Seal the flat lid of a cast electronics box on a robot against dust and splashed water. Box and lid measure 112 x 86 mm outside with 6 mm corners, and the box's rim is 4 mm wide. From the box's centre, four M4 screws stand at ±49 and ±36 mm, over round bosses 13 mm across. On each screw a steel ring, 7 mm outside and 2 mm high, stops the lid, which is only 2 mm thick and would bow if it were pulled hard. The lid comes off whenever the battery is changed. Quantity: 300 a year.

The lid is thin, so the seal must close under little force. That rules out solid rubber and points to closed-cell foam, which also springs back after the lid has been off. The sheet is 3 mm thick; the steel rings stop the lid at 2 mm, so the foam is squeezed by a third whatever the screw torque.

The band is 5 mm wide, 1 mm more than the rim, and the extra lies on the inside. If the gasket shifts by 1 mm, the side that moves outward still covers the whole rim, and the opposite side 3 mm of it. At each screw it widens to the boss's 13 mm. A 7 mm hole takes the steel ring and leaves at least 3 mm of foam round it. The gasket is one closed frame, die-cut in a single stroke, with no corner joints to leak.

CAD program (build123d, mm):

```python
"""Lid gasket, uncompressed. It lies on the box's rim at x = 247 and is 3 thick along +x; the box's centre is at y = 0, z = 233, its width along y."""

from build123d import *

DRAFT = 1.2
REAR = (1, 0, 0)


def corners(across, high, centre=(0, 0)):
    return [(centre[0] + i * across / 2, centre[1] + j * high / 2) for i, j in ((1, 1), (-1, 1), (-1, -1), (1, -1))]


GASKET_FREE = 3
SPACER_RING_D = 7
CASE_REAR = 247
CASE_WIDE = 112
CASE_HIGH = 86
CASE_Z = 233
CASE_WALL = 4
LID_SCREWS = corners(CASE_WIDE - 14, CASE_HIGH - 14, (0, CASE_Z))


def machine(*features):
    """Cuts holes, bores and faces into the part that is being built."""
    cutters = []
    for holes in features:
        r = holes.d / 2
        profile = [(0, 0), *([(r + holes.lead, 0), (r, -holes.lead)] if holes.lead else [(r, 0)]), (r, -holes.depth)]
        if holes.kind == "tapped":
            _, core, drilled = holes.thread()
            profile += [(core / 2, -holes.depth), (core / 2, -drilled)]
        profile = corners(holes.wide, holes.depth, (r, -holes.depth / 2)) if holes.kind == "groove" else list(dict.fromkeys([*profile, (0, profile[-1][1])]))
        cutter = Solid.revolve(Face(Wire.make_polygon([(x, 0, z) for x, z in profile])), 360, Axis.Z)
        cutters += [cutter.moved(place) for place in holes.places()]
    add(cutters, mode=Mode.SUBTRACT)


def drafted(sketch, out, start, end, edge=0, draft=DRAFT, mode=Mode.ADD):
    """Draws a sketch along an axis from start to end; it narrows by the draft, and its far edge is rounded."""
    plane = {0: Plane.YZ.offset(start), 1: Plane.XZ.offset(-start), 2: Plane.XY.offset(start)}[[abs(c) for c in out].index(1)]
    solids, way = [], (0, 0, abs(end - start))
    for face in sketch.faces():
        face = face if face.normal_at().Z > 0 else -face
        solid = Solid.extrude_taper(face, way, draft) if draft else Solid.extrude(face, way)
        if edge:
            solid = solid.fillet(edge, max(solid.faces(), key=lambda f: abs(f.center().Z)).edges())
        solids.append(plane * (solid if solid.center().Z * sum(plane.z_dir) * (end - start) > 0 else solid.mirror(Plane.XY)))
    if mode != Mode.PRIVATE:
        add(solids, mode=mode)
    return solids[0]


def rounded(points, radius):
    """A polygon with rounded corners; radius is one number, or one for each corner."""
    with BuildSketch(mode=Mode.PRIVATE) as sketch:
        with BuildLine():
            Polyline(*points, close=True)
        make_face()
        for point, r in zip(points, radius if isinstance(radius, tuple) else [radius] * len(points)):
            if r:
                fillet(sketch.vertices().sort_by_distance((*point, 0))[0], r)
    return sketch.sketch_local


def pad(wide, high, radius, centre=(0, 0)):
    return rounded(corners(wide, high, centre), radius)


def discs(radius, *centres):
    with BuildSketch(mode=Mode.PRIVATE) as sketch:
        with Locations(*(centres or [(0, 0)])):
            Circle(radius)
    return sketch.sketch_local


def pierced(outline, *openings):
    with BuildSketch(mode=Mode.PRIVATE) as sketch:
        add(outline)
        for opening in openings:
            add(opening, mode=Mode.SUBTRACT)
    return sketch.sketch_local


def flat(sketch, out, start, thick, *features):
    with BuildPart() as piece:
        drafted(sketch, out, start, start + thick, draft=0)
        if features:
            machine(*features)
    return piece.part


def rim_gasket(wide, high, centre, band, screws, boss):
    window = pierced(pad(wide - 2 * band, high - 2 * band, 4, centre), discs(boss, *screws))
    return pierced(pad(wide, high, 6, centre), window, discs(SPACER_RING_D / 2, *screws))


def lid_gasket_outline():
    return rim_gasket(CASE_WIDE, CASE_HIGH, (0, CASE_Z), CASE_WALL + 1, LID_SCREWS, 6.5)


result = flat(lid_gasket_outline(), REAR, CASE_REAR, GASKET_FREE)
```
